This housing joins a welding robot's upper arm, elbow drive and forearm; 300 a year, IP54. Origin on the elbow axis: x rearward, y along the axis toward the upper arm, z up. The elbow reducer seats at y = 62 (pilot 134, sixteen M6 on 147) and its motor at y = 20 (pilot 70, four M6 on 90); peak torque is 960 N m. The roll axis runs along x at z = 140. Its reducer seats at x = −118 (pilot 70, twelve M5 on 102), and its belt motor's plate at x = −74, y = −105 (four M4, 44 × 74). Arm cables enter at (−72, 170, 145) through an M40 elbow fitting. End buffers with M8 studs press with up to 16 kN at (−24, 146, 155) and (−91, 129, 77). A wire feeder needs four M6 on top, 94 × 108. A cover 132 mm across closes the roll housing at x = 7 (five M4 on 123). Inside, at x = −108, two M4 on 92 carry a bridge for the cables, and at x = −118 a 4 mm dowel at y = 59 clocks the forearm's sleeve.

Two crossing drives, a belt and a cable room in one stiff piece call for a cored casting. Ductile iron takes the buffers' blows, and at 300 a year sand moulds suit it. The main outer flanks have 1° of draft.

A barrel of 86 mm radius holds the elbow drive, with an 18 mm wall between reducer and motor. Sixteen M6 at 15 kN hold 16 × 15 × 0.15 × 73.5 mm = 2.6 kN m by friction, against 960 N m, so no dowel is needed. Above it, the roll housing has a 57 mm radius room and 9 mm walls. The belt case opens into it from one side and the wiring bay from the other.

The bay's sloping rear backs one buffer and a cast lug the other, so the blows go straight into the casting. A 25 mm port under the belt case, at y = −64, lets the belt be guided and its tension tried. At y = −76 the motor plate's screw hole at (−74, −83, 103) would break into this port 8.5 mm deep, which would spoil the port's thread and open a way for water; at y = −64, 6 mm of iron stays between them. The seats are milled from five sides. The wire feeder's four holes are threaded 8 mm and drilled 11 mm deep, so that one screw length suits them all. If they were 2 mm deeper, the one at (−6, 0) and the rear cover's top screw hole would run into each other by about 0.5 mm at their drill points; at this depth 1.3 mm stays between them.

The model, in FreeCAD:

```python
"""Elbow housing."""

import math
import FreeCAD as App
import Part
from FreeCAD import Vector

UPPER_ARM = 730  # J2 to J3
ELBOW_RISE = 140  # J3 up to the J4 line
DRAFT = 1  # degrees, on all sand castings
LEAN = math.tan(math.radians(DRAFT))
EDGE = 0.5  # lead-in chamfer
PITCH = {4: 0.7, 6: 1, 8: 1.25}
CLEARANCE = {5: 5.5}
X, Y, Z = Vector(1, 0, 0), Vector(0, 1, 0), Vector(0, 0, 1)


def frame(at, x_dir, z_dir):
    return App.Placement(Vector(*at), App.Rotation(x_dir, z_dir.cross(x_dir), z_dir, "ZXY"))


def facing(at, way):
    """The plane through a point that looks along way."""
    return frame(at, Y if abs(way.x) > 0.9 else X, way)


def level(z):
    return facing((0, 0, z), Z)


def side(y):
    """The side view at y: its coordinates are x and z, and it looks toward -y."""
    return facing((0, y, 0), -Y)


def polar(radius, angle):
    return radius * math.cos(math.radians(angle)), radius * math.sin(math.radians(angle))


def ring(count, circle, start=None):
    """Even spots on a bolt circle, half a pitch off the x axis unless start is given."""
    start = 180 / count if start is None else start
    return [polar(circle / 2, start + 360 * k / count) for k in range(count)]


def square(u, v):
    return [(a * u, b * v) for a, b in ((1, 1), (-1, 1), (-1, -1), (1, -1))]


def rounded(u0, v0, u1, v1, radius=0):
    return [(u0, v0, radius), (u1, v0, radius), (u1, v1, radius), (u0, v1, radius)]


def centred(size, radius, at=(0, 0)):
    return rounded(at[0] - size[0] / 2, at[1] - size[1] / 2, at[0] + size[0] / 2, at[1] + size[1] / 2, radius)


def arc_corners(radius, start, end):
    """The corners of an arc of under 180 degrees between two angles."""
    far = radius / math.cos(math.radians(end - start) / 2)
    return [polar(radius, start), (*polar(far, (start + end) / 2), radius), polar(radius, end)]


def both_sides(points):
    """Corners on one side of the v axis, and back down the other."""
    return [*points, *((-u, *rest) for u, *rest in points[::-1])]


def drafted(points, edge, along, y):
    """The drafted flank that rises from y = 0 over one edge of a counter-clockwise outline in x and z; its origin lies so far along that edge, at y."""
    start, end = (Vector(p[0], y, p[1]) for p in points[edge:edge + 2])
    way = (end - start).normalize()
    out = Y.cross(way)
    return frame(start + way * along - out * (abs(y) * LEAN), way, (out + Y * math.copysign(LEAN, y)).normalize())


# the J3 motor
SERVO_PILOT, SERVO_CIRCLE, SERVO_SCREW = 70, 90, 6
MOTOR_CORD = 1.5  # of the O-ring round the motor's pilot; it lies in a rebate of the housing

# the J3 reducer
RV_FLANGE = 159
RV_SEAT = 42  # output face to the back of the case's flange
RV_PILOT = 134
RV_CASE_CIRCLE, RV_CASE_SCREW = 147, 6
RV_MOTOR = 84  # output face to the motor's flange
RV_WALL = 18  # of the housing, under the motor

J3_BUFFER = (40, 20, 8, 12)
ARM_PARTING = 104
ZERO_BOSSES = [(0, 126, 90, 76), (UPPER_ARM, 98, 240, 90)]  # the upper arm's bosses that hold the zeroing gauge, the second at this joint: z of the hub from the shoulder axis, radius, angle, y
MARK_W = 3  # width and depth of the notches
CONDUIT_HOLE_D = 40.5
BARREL_R, BARREL_NEAR, BARREL_FAR, J3_POCKET_R = 86, -33, 92, 67
ROLL_R, ROLL_ROOM_R = 66, 57
ELBOW_FRONT, ELBOW_NOSE, ELBOW_REAR, NOSE_WALL = -113, -118, 7, 10
ELBOW_TOP, PAD_TOP, PAD, PAD_ROUND = 207, 216, 20, 1
TOP_PADS = [(-100, 108), (-6, 108), (-6, 0)]
FRONT_PAD = rounded(ELBOW_FRONT, -37, -60, 35)  # x and y
TOP_NEAR = -12
BAY = [(ELBOW_FRONT, 110, 6), (-46, 110, 6), (ELBOW_REAR, ELBOW_TOP), (ELBOW_FRONT, ELBOW_TOP)]  # wiring bay, x and z; its sloping rear backs one J3 buffer
BAY_BUFFER_UP, BAY_BUFFER_Y = 50, 146  # that buffer's place up the slope and across it, where the arm's cast flank stays clear of it at the end of the range
BAY_END, BAY_ROUND, BAY_WALL, BAY_ROOM_ROUND = 170, 42, 8, 31
BAY_ROOM = [(-104, 120, 6), (-56, 120, 6), (-14, 196, 6), (-104, 196, 6)]  # x and z
BAY_LUG, BAY_LUG_Y, J3_BUFFER_Y = [(ELBOW_FRONT, 120), (ELBOW_FRONT, 70), (-68, 80), (-60, 120)], 152, 129  # backs the other
WEB = [(ELBOW_FRONT, 125), (ELBOW_FRONT, 96), (-84, 66), (-60, 20), (ELBOW_REAR - 3, 20), (ELBOW_REAR - 3, 125)]  # x and z
WEB_NEAR, WEB_FAR = -28, 84
CASE_REAR, CASE_HALF, CASE_END = -74, 47, -149  # belt case
CASE_STEP, CASE_CAST = -68, 5  # its rear is milled beyond this y, and stands so much higher as cast
CASE = rounded(ELBOW_FRONT - 2, ELBOW_RISE - CASE_HALF, CASE_REAR + CASE_CAST, ELBOW_RISE + CASE_HALF)
CASE_ROOM = rounded(-107, ELBOW_RISE - 30, -81, ELBOW_RISE + 30, 5)  # x and z
J4_MOTOR_Y = -105
NOSE_FACE, REAR_FACE = facing((ELBOW_NOSE, 0, ELBOW_RISE), -X), facing((ELBOW_REAR, 0, ELBOW_RISE), X)
NOSE_INSIDE = facing((ELBOW_NOSE + NOSE_WALL + 1, 0, ELBOW_RISE), X)
CASE_FACE = facing((CASE_REAR, J4_MOTOR_Y, ELBOW_RISE), X)
ROLL_SPOTS = ring(12, 102)
DOWEL_D = 4
DOWEL_L = 12
BRIDGE_SPOTS = ring(2, 92)
REAR_SPOTS = ring(5, 123, 90)
SLOT_SPOTS = square(22, 37)  # of the motor plates
CASE_END_HALF, CASE_STEP_HALF = (CASE_HALF + y * LEAN for y in (CASE_END, CASE_STEP))
CASE_STEP_FACE = facing((CASE_REAR + CASE_CAST + CASE_STEP * LEAN, CASE_STEP, ELBOW_RISE), X)


def corners(points):
    """A closed outline of (u, v) or (u, v, radius) as legs: (start, end, None) straight, (start, end, (middle, centre)) round."""
    turns = []
    for k, point in enumerate(points):
        here, radius = Vector(point[0], point[1], 0), point[2] if len(point) > 2 else 0
        if not radius:
            turns.append((here, here, None))
            continue
        back, on = ((Vector(points[j % len(points)][0], points[j % len(points)][1], 0) - here).normalize() for j in (k - 1, k + 1))
        half = back.getAngle(on) / 2
        run = radius / math.tan(half)
        inward = (back + on).normalize()
        centre = here + inward * (radius / math.sin(half))
        turns.append((here + back * run, here + on * run, (centre - inward * radius, centre)))
    legs = []
    for turn, following in zip(turns, turns[1:] + turns[:1]):
        legs += [leg for leg in (turn, (turn[1], following[0], None)) if (leg[1] - leg[0]).Length > 1e-6]
    return legs


def outline(points, plane):
    """A wire round a polygon with rounded corners."""
    edges = []
    for start, end, arc in corners(points):
        a, b = plane.multVec(start), plane.multVec(end)
        edges.append((Part.Arc(a, plane.multVec(arc[0]), b) if arc else Part.LineSegment(a, b)).toShape())
    return Part.Wire(edges)


def prism(points, plane, height):
    return Part.Face(outline(points, plane)).extrude(plane.Rotation.multVec(Z * height))


def inset(points, by):
    """A counter-clockwise outline, moved inward."""
    moved = []
    for k, (u, v, *rest) in enumerate(points):
        here = Vector(u, v, 0)
        before, after = points[k - 1], points[(k + 1) % len(points)]
        n1 = Z.cross((here - Vector(before[0], before[1], 0)).normalize())
        n2 = Z.cross((Vector(after[0], after[1], 0) - here).normalize())
        spot = here + (n1 + n2) * (by / (1 + n1.dot(n2)))
        moved.append((spot.x, spot.y, rest[0] - by if rest and rest[0] else 0))
    return moved


def cast(points, end):
    """A drafted prism from y = 0 to end, on an outline in x and z."""
    return Part.makeLoft([outline(points, side(0)), outline(inset(points, abs(end) * LEAN), side(end))], True, True)


def turned(profile, plane):
    """Revolves an outline of (radius, z) about the plane's normal."""
    spots = [plane.multVec(Vector(r, 0, z)) for r, z in profile]
    face = Part.Face(Part.makePolygon([*spots, spots[0]]))
    return face.revolve(plane.Base, plane.Rotation.multVec(Z), 360)


def bore(face, d, depth, edge=EDGE):
    """A machined bore with a flat floor, or a through bore, with its lead-in."""
    r, c = d / 2, edge
    mouth = [(r + c, 0), (r, -c)] if c else [(r, 0)]
    return [turned([(0, 0), *mouth, (r, -depth), (0, -depth)], face)]


def drill(face, spots, d, depth, kind="tapped", through=False, counterbore=(), edge=0):
    """Holes of one size in a face that looks out of the metal; a blind hole ends in the drill's point."""
    r, c = d / 2, edge
    if counterbore:
        wide, deep = counterbore
        line = [(0, 0), (wide / 2, 0), (wide / 2, -deep), (r, -deep)]
    elif c:
        line = [(0, c), (r + 2 * c, c), (r, -c)]
    else:
        line = [(0, 0), (r, 0)]
    line.append((r, -depth))
    if through:
        line.append((0, -depth))
    else:
        bit = round(d - (PITCH[d] if kind == "tapped" else 0.2), 1)
        bottom = depth + (3 * PITCH[d] if kind == "tapped" else 1)
        line += [(bit / 2, -depth), (bit / 2, -bottom), (0, -bottom - 0.3 * bit)]
    return [turned(line, face * App.Placement(Vector(u, v, 0), App.Rotation())) for u, v in spots]


def break_edge(face, points, closed=False):
    """Chips that break a cut edge by EDGE. It runs through corners of an outline on its face, with the metal on its left."""
    wedge = [(1.5 * EDGE, EDGE / 2), (-EDGE / 2, EDGE / 2), (-EDGE / 2, -1.5 * EDGE)]
    up = face.Rotation.multVec(Z)
    chips = []
    for start, end, arc in corners(points)[:None if closed else -1]:
        inward = (arc[1] - start).normalize() if arc else Z.cross((end - start).normalize())
        spots = [face.multVec(start + inward * a + Z * b) for a, b in wedge]
        chip = Part.Face(Part.makePolygon([*spots, spots[0]]))
        if arc:
            angle = math.degrees((start - arc[1]).getAngle(end - arc[1]))
            chips.append(chip.revolve(face.multVec(arc[1]), up, angle))
        else:
            chips.append(chip.extrude(face.Rotation.multVec(end - start)))
    return chips


def bay_as_cast():
    """The bay's outline, with its slope carried on past the top."""
    foot, top = (Vector(point[0], point[1], 0) for point in BAY[1:3])
    beyond = foot + (top - foot) * 1.2
    return [*BAY[:2], (beyond.x, beyond.y), (ELBOW_FRONT, beyond.y)]


def pad_outlines():
    """The four pads on top of the elbow; the front one keeps the casting's draft."""
    (x0, y0, _), _, (x1, y1, _), _ = FRONT_PAD
    front = [(x0, 0), (x0 - y0 * LEAN, y0), (x1 + y0 * LEAN, y0), (x1, TOP_NEAR), (x1, y1, PAD_ROUND), (x0 + y1 * LEAN, y1)]
    return [front, *(centred((PAD, PAD), PAD_ROUND, at) for at in TOP_PADS)]


def top_arrises():
    """Round the pads, and along the elbow's top."""
    (_, near), far = TOP_PADS[2], BAY_END - BAY_ROUND
    slope = math.hypot(ELBOW_REAR - BAY[1][0], ELBOW_TOP - BAY[1][1]) / (ELBOW_TOP - BAY[1][1]) * LEAN
    runs = [[(ELBOW_FRONT + y * LEAN, y) for y in (far, FRONT_PAD[2][1] + 4)], [(ELBOW_REAR - y * slope, y) for y in (near, far)]]
    return [*(break_edge(level(PAD_TOP), pad, True) for pad in pad_outlines()), *(break_edge(level(ELBOW_TOP), run) for run in runs)]


def elbow_skin():
    barrel = [Part.makeCone(BARREL_R, BARREL_R - abs(end) * LEAN, abs(end), Vector(0, 0, 0), Y * end) for end in (BARREL_NEAR, BARREL_FAR)]
    webs = [cast(WEB, end) for end in (WEB_NEAR, WEB_FAR)]
    lug = cast(BAY_LUG, BAY_LUG_Y)
    # the wiring bay: its top is milled flat
    bay = cast(bay_as_cast(), BAY_END).common(
        prism([(0, 0), (BAY_END, 0), (BAY_END, ELBOW_TOP, BAY_ROUND), (0, ELBOW_TOP)], facing((-150, 0, 0), X), 200))
    top = prism([(ELBOW_FRONT, 0), (ELBOW_FRONT - TOP_NEAR * LEAN, TOP_NEAR), (ELBOW_REAR, TOP_NEAR), (ELBOW_REAR, 0)], level(ELBOW_RISE), ELBOW_TOP - ELBOW_RISE)
    # the roll housing and the belt case
    roll = turned([(0, 0), (ROLL_R - 2, 0), (ROLL_R, -2), (ROLL_R, ELBOW_NOSE - ELBOW_REAR), (0, ELBOW_NOSE - ELBOW_REAR)], NOSE_FACE)
    case = cast(CASE, CASE_END)
    pads = [prism(pad, level(foot), PAD_TOP - foot) for pad, foot in zip(pad_outlines(), (ELBOW_RISE, *[ELBOW_TOP] * len(TOP_PADS)))]
    skin = barrel[0]
    for part in [barrel[1], *webs, lug, bay, top, roll, case, *pads]:
        skin = skin.fuse(part).removeSplitter()
    return skin


def elbow_room():
    """The roll housing's bore, the wiring bay and the belt case."""
    front = ELBOW_NOSE + NOSE_WALL + 1
    inner = BAY_END - BAY_WALL
    bay = prism(BAY_ROOM, side(0), -inner).common(
        prism([(0, 0), (inner, 0), (inner, ELBOW_TOP - BAY_WALL, BAY_ROOM_ROUND), (0, ELBOW_TOP - BAY_WALL)], facing((0, 0, 0), X), -150))
    roll = Part.makeCylinder(ROLL_ROOM_R, ELBOW_REAR - front, Vector(front, 0, ELBOW_RISE), X)
    case = prism(CASE_ROOM, side(0), -CASE_END - BAY_WALL)
    return bay.fuse(roll).removeSplitter().fuse(case).removeSplitter()


def j3_pocket():
    """The J3 motor's pocket, as (radius, depth from the barrel's near face)."""
    depth = ARM_PARTING - RV_MOTOR - BARREL_NEAR
    return [(0, 0), (J3_POCKET_R, 0), (J3_POCKET_R - 1, depth - 3), (J3_POCKET_R - 5, depth - 3), (J3_POCKET_R - 5, depth), (0, depth)]


def j3_seats():
    """Bores and tapped rings for the J3 reducer and its motor."""
    mouth = ARM_PARTING - BARREL_FAR
    seat_face = facing((0, ARM_PARTING - RV_SEAT, 0), Y)
    motor_face = facing((0, ARM_PARTING - RV_MOTOR, 0), -Y)
    return [
        bore(facing((0, BARREL_FAR, 0), Y), RV_FLANGE + 1, RV_SEAT - mouth),
        bore(seat_face, RV_PILOT, RV_MOTOR - RV_WALL - RV_SEAT, 1),
        bore(facing((0, ARM_PARTING + RV_WALL - RV_MOTOR, 0), Y), SERVO_PILOT, RV_WALL),
        bore(motor_face, SERVO_PILOT + 2.8 * MOTOR_CORD, 0.8 * MOTOR_CORD, 0),
        drill(seat_face, ring(16, RV_CASE_CIRCLE), RV_CASE_SCREW, 2.25 * RV_CASE_SCREW),
        drill(motor_face, ring(4, SERVO_CIRCLE), SERVO_SCREW, round(1.6 * SERVO_SCREW)),  # blind, so that no grease passes the O-ring
    ]


def barrel_mark():
    """A notch in the barrel's rim; at zero, the blade of a gauge on the upper arm drops into it."""
    u, v = polar(1, ZERO_BOSSES[1][2])
    out = Vector(u, 0, v)
    face = frame(Y * BARREL_FAR + out * (BARREL_R - BARREL_FAR * LEAN), out, Y)
    return [prism(rounded(-MARK_W, -MARK_W / 2, 2 * MARK_W, MARK_W / 2, MARK_W / 2), face, -8)]


nose_depth = NOSE_WALL + 1
features = [
    [Part.makeBox(CASE_CAST, CASE_STEP - CASE_END, 2 * CASE_HALF, Vector(CASE_REAR, CASE_END, ELBOW_RISE - CASE_HALF))],
    [turned(j3_pocket(), facing((0, BARREL_NEAR, 0), Y))],
    *j3_seats(),
    # for the J3 buffers
    drill(drafted(BAY, 1, BAY_BUFFER_UP, BAY_BUFFER_Y), [(0, 0)], J3_BUFFER[2], 14, through=True),
    drill(drafted(BAY_LUG, 1, 23, J3_BUFFER_Y), [(0, 0)], J3_BUFFER[2], J3_BUFFER[3] + 3),
    barrel_mark(),
    # J3 grease hole
    drill(facing((BARREL_R, 43, 0), X), [(0, 0)], 10, 21, through=True, edge=EDGE),
    # the bay's floor keeps the gland's locknut from turning
    drill(facing((-72, BAY_END, 145), Y), [(0, 0)], CONDUIT_HOLE_D, BAY_WALL, "plain", True),
    # for a wire feeder; no deeper, as the rear cover's top screw hole ends under one of them
    drill(level(PAD_TOP), [*TOP_PADS, (-100, 0)], 6, 8, edge=EDGE),
    # the nose
    bore(NOSE_FACE, 70, nose_depth),
    drill(NOSE_INSIDE, ROLL_SPOTS, CLEARANCE[5], nose_depth, "plain", True, (9.5, 1)),
    drill(NOSE_FACE, [(59, 0)], DOWEL_D, DOWEL_L / 2, "reamed"),
    drill(NOSE_INSIDE, BRIDGE_SPOTS, 4, nose_depth, through=True, counterbore=(9.5, 1)),
    # clears the barrel for the cover
    bore(facing((ELBOW_REAR + 42, 0, ELBOW_RISE), X), 2 * ROLL_R + 1, 42, 0),
    drill(REAR_FACE, REAR_SPOTS, 4, 9),
    # the belt case
    bore(CASE_FACE, 50, 7, 0),
    drill(CASE_FACE, SLOT_SPOTS, 4, 12),
    # underneath, clear of the motor plate's screws, and cut past the room's round corners: the J4 belt is guided, seen and its tension tried here
    drill(drafted(CASE, 0, 21, -64), [(0, 0)], 25, 19, through=True),
    # cut edges that a hand meets
    *top_arrises(),
    break_edge(level(ELBOW_TOP), [(FRONT_PAD[1][0] + 3, TOP_NEAR), (ELBOW_REAR, TOP_NEAR), (ELBOW_REAR, 0)]),
    break_edge(frame((CASE_REAR, 0, ELBOW_RISE), Z, X), both_sides([(CASE_STEP_HALF, 5 - CASE_STEP), (CASE_END_HALF, -CASE_END)])),
    # on both sides of the roll housing
    *(break_edge(CASE_STEP_FACE, [(0, high), (0, low)]) for high, low in ((CASE_HALF, 25), (-25, -CASE_HALF))),
    # between the barrel and the top
    *(break_edge(REAR_FACE, arc_corners(ROLL_R, *span)) for span in ((-42, 78), (102, 222))),
]

elbow = elbow_skin().cut(elbow_room()).removeSplitter()
for cutters in features:
    elbow = elbow.cut(cutters)

result = elbow.removeSplitter()
Part.show(result)
```
